A low linear axis on a stone bed is roofed by a long sheet cover. A support at each of its four corners carries the cover and the dust guards. That makes 240 supports a year.

Datum: bed surface, and the upright plane through the ball screw's axis. All screws lie on one line, 6 mm in from the cover's end.
- Bed threads M5, 14 mm deep, at 49 and 64 mm from the plane.
- The cover's underside is 63.48 mm above the bed; an M4 screw comes down at 78 mm.
- The cover's sides turn down outside the supports, to 53 mm above the bed. Their inner faces are 92.48 mm from the plane, and the bend's inside radius is 1.6 mm, which the support's upper outer corner must clear.
- The side guard's inner face is 92.48 mm from the plane, with M3 screws 9 and 20 mm above the bed.
- The motor is withdrawn endways between two supports and reaches up to 39 mm from the plane.
- The cover's turned-in edges begin 16 mm from its end.
- Load: a quarter of a 3.5 kg cover, and a hand leaning on it.

Threads are needed on two faces at right angles, and the height must match at four corners so that the cover lies flat. A block milled from 6061-T6 gives both more simply than a folded bracket with nuts.

The plate is 51.48 x 63.48 mm and 12 mm thick. Its inner edge stands 41 mm from the screw's plane, which leaves the motor 2 mm. It ends 4 mm short of the cover's turned-in edges.

Through the full height the M5 screws would have to be over 70 mm long. I sink their heads 23.5 mm, so 40 mm is clamped and a stock 50 mm screw reaches 10 mm into the bed. The counterbores are 10 mm wide, with 5 mm of metal between them. Only 1 mm is left at each face, but the clamping force passes below it.

Every hole lies in the middle of the thickness. The same plate, turned round, therefore fits all four corners.

CAD program (CadQuery, mm):

```python
"""X end plate. One at each corner of the unit; the origin lies under the screw's axis."""

import math
import cadquery as cq

THIN = 1.52
PITCH = {3: 0.5, 4: 0.7, 5: 0.8, 6: 1, 8: 1.25, 12: 1.75, 16: 2, 20: 2.5}
TAP_DRILL = {3: 2.5, 4: 3.3, 5: 4.2, 6: 5, 8: 6.8, 16: 14, 20: 17.5}
CLEAR = {3: 3.4, 4: 4.5, 5: 5.5, 6: 6.6, 8: 9, 12: 13.5}
SPOTFACE = {3: 6.5, 4: 8, 5: 10, 6: 11}
X_UNIT = (1296, 188, 65)
END_T = 12
END_GAP = 82
END_FIX, COVER_FIX, GUARD_FIX = (49, 64), 78, (9, 20)


def tap(body, d, face, origin, points, depth):
    """A blind thread, and the tap drill's run beyond it."""
    for size, deep in ((d, depth), (TAP_DRILL[d], depth + math.ceil(3 * PITCH[d]))):
        body = body.faces(face).workplane(origin=origin).pushPoints(points).hole(size, deep)
    return body


def counterbore(body, d, face, origin, points, through, grip):
    """For a socket screw whose head bears `grip` above the far face."""
    return (
        body.faces(face)
        .workplane(origin=origin)
        .pushPoints(points)
        .cboreHole(CLEAR[d], SPOTFACE[d], through - grip)
    )


END_V, END_H = X_UNIT[1] / 2 - THIN, X_UNIT[2] - THIN

plate = (
    cq.Workplane("XY", origin=(0, END_GAP / 2, 0))
    .box(END_T, END_V - END_GAP / 2, END_H, centered=(True, False, False))
    .edges("|X and >Y and >Z")
    .fillet(2)
)
plate = counterbore(plate, 5, ">Z", (0, 0, END_H), [(0, v) for v in END_FIX], END_H, 40)
plate = tap(plate, 4, ">Z", (0, 0, END_H), [(0, COVER_FIX)], 9)
plate = tap(plate, 3, ">Y", (0, END_V, 0), [(0, z) for z in GUARD_FIX], 7)

result = plate
```
